This is the hard base of a hoverbike's saddle; a foam cushion of the same outline goes on top. The rider sits astride, leaning forward, and puts 800 N on it.

x runs aft from the craft's datum, y to the side. Two level beams, each 25 mm wide, run fore and aft at y = ±50 and carry the pan. They have through holes for M5 at x = −60 and 55. A console ends at x = −279 and a cable duct begins at x = 106, so stay clear of both. Nothing may stand up into the cushion. One per craft, two craft a year, used indoors.

The rider's thighs need a narrow front and his seat a wide rear. The outline grows from 110 mm at the nose to 250 at the back, 363 long, with 40 mm corners that don't dig into his legs. It ends 9 mm from the console and 13 from the duct.

The wide rear overhangs each beam by 62.5 mm, and that sets the thickness. With 400 N on each side, 31 mm out, a 113 mm strip of 3 mm sheet sees 12.4 N m over 170 mm³, or 73 MPa. 5052-H32 bears that easily.

It stays flat, so one laser cut makes it. Four 5 mm holes above the beams' holes take self-clinching studs, whose heads finish flush under the cushion.

The part in OpenSCAD (millimetres):

```openscad
// Saddle pan.

$fn = 96;

BEAM_Y = 50;  // saddle beams
SIDES = [-1, 1];
SADDLE_PLAN = [[-270, 55], [-130, 75], [-20, 125], [93, 125]];
SADDLE_CORNER = 40;
PAN_T = 3;
SADDLE_BOLT_X = [-60, 55];
STUD_D = 5;
eps = 0.01;

module saddle_outline() {
    // inner corners, then outer corners, rounded
    offset(r = -SADDLE_CORNER) offset(delta = SADDLE_CORNER)
        offset(r = SADDLE_CORNER) offset(delta = -SADDLE_CORNER)
            polygon(concat(
                [for (p = SADDLE_PLAN) [p[0], -p[1]]],
                [for (i = [len(SADDLE_PLAN) - 1 : -1 : 0]) SADDLE_PLAN[i]]
            ));
}

SADDLE_BOLTS = [for (x = SADDLE_BOLT_X, side = SIDES) [x, side * BEAM_Y]];

module pan() {
    difference() {
        linear_extrude(PAN_T) saddle_outline();
        for (p = SADDLE_BOLTS)
            translate([p[0], p[1], -eps])
                cylinder(d = STUD_D, h = PAN_T + 2 * eps);
    }
}

pan();
```
